- Grey insert that fills the window in the front bumper of a toy robot. It takes the knocks when a child drives into furniture.
- Datum: the back plane of the bumper, at the window's centre.
- The window is 41.3 x 10.3 mm with 2.65 mm corners, and runs from 2.4 to 4 mm in front of the datum.
- Behind it the bumper is hollow, 62.8 x 12.8 mm, with 0.5 mm inside corners at its floor. Two lugs cross that hollow, one on each side, from 23.5 to 30.5 mm out.
- The robot's wall closes the hollow. It meets the datum plane at the bumper's top edge and leans back from it by 1°, to 0.28 mm at the bottom edge.
- The insert goes in from behind before the bumper is fitted. It must not come out forwards, nor stand out of the window.
- Yearly need: 20,000.

The bumper and the wall behind it can hold this piece between them, so it needs no screw or glue. A flange of 44 x 11.8 mm fills the 2.4 mm depth of the hollow. It overlaps the window by 1.35 mm at the ends and 0.75 mm above and below, and stops 1.5 mm short of the lugs. Because the wall leans, the flange has 0.04 mm of play behind its upper edge and 0.24 mm behind its lower one: the panel may rattle a little, but it can't come out.

The visible face is 41 x 10 mm, which leaves 0.15 mm all round. It ends 0.3 mm below the bumper's front, so a flat obstacle meets the bumper first. A corner can still hit the panel, and for that I choose polycarbonate, moulded in its colour.

Solid, it would be 3.7 mm thick and would sink on the face as it cools. A recess in the back, 1.9 mm deep with sloping sides, brings the middle down to 1.8 mm. The gate sits on the flange, where nobody sees it.

CAD program (CadQuery, mm):

```python
"""Bumper panel."""

import cadquery as cq

DRAFT = 1
BUMPER_H = 16
BUMPER_T = 4
BUMPER_WALL = 1.6
PANEL_W = 41
PANEL_H = 10
PANEL_R = 2.5
PANEL_SUNK = 0.3


def pad(w, h, r):
    return cq.Sketch().rect(w, h).vertices().fillet(r)


def prism(sketch, start, end, draft=0):
    """A sketch extruded from one height to another; with draft it narrows on the way."""
    return cq.Workplane("XY", origin=(0, 0, start)).placeSketch(sketch).extrude(end - start, taper=draft)


flange = BUMPER_T - BUMPER_WALL
panel = (
    prism(pad(PANEL_W + 3, BUMPER_H - 2 * BUMPER_WALL - 1, PANEL_R + 1), 0, flange, DRAFT)
    .union(prism(pad(PANEL_W, PANEL_H, PANEL_R), flange, BUMPER_T - PANEL_SUNK, DRAFT))
    .cut(prism(pad(PANEL_W - 1.5, PANEL_H - 1.5, PANEL_R - 0.5), 0, flange - 0.5, 15))
)

result = panel
```
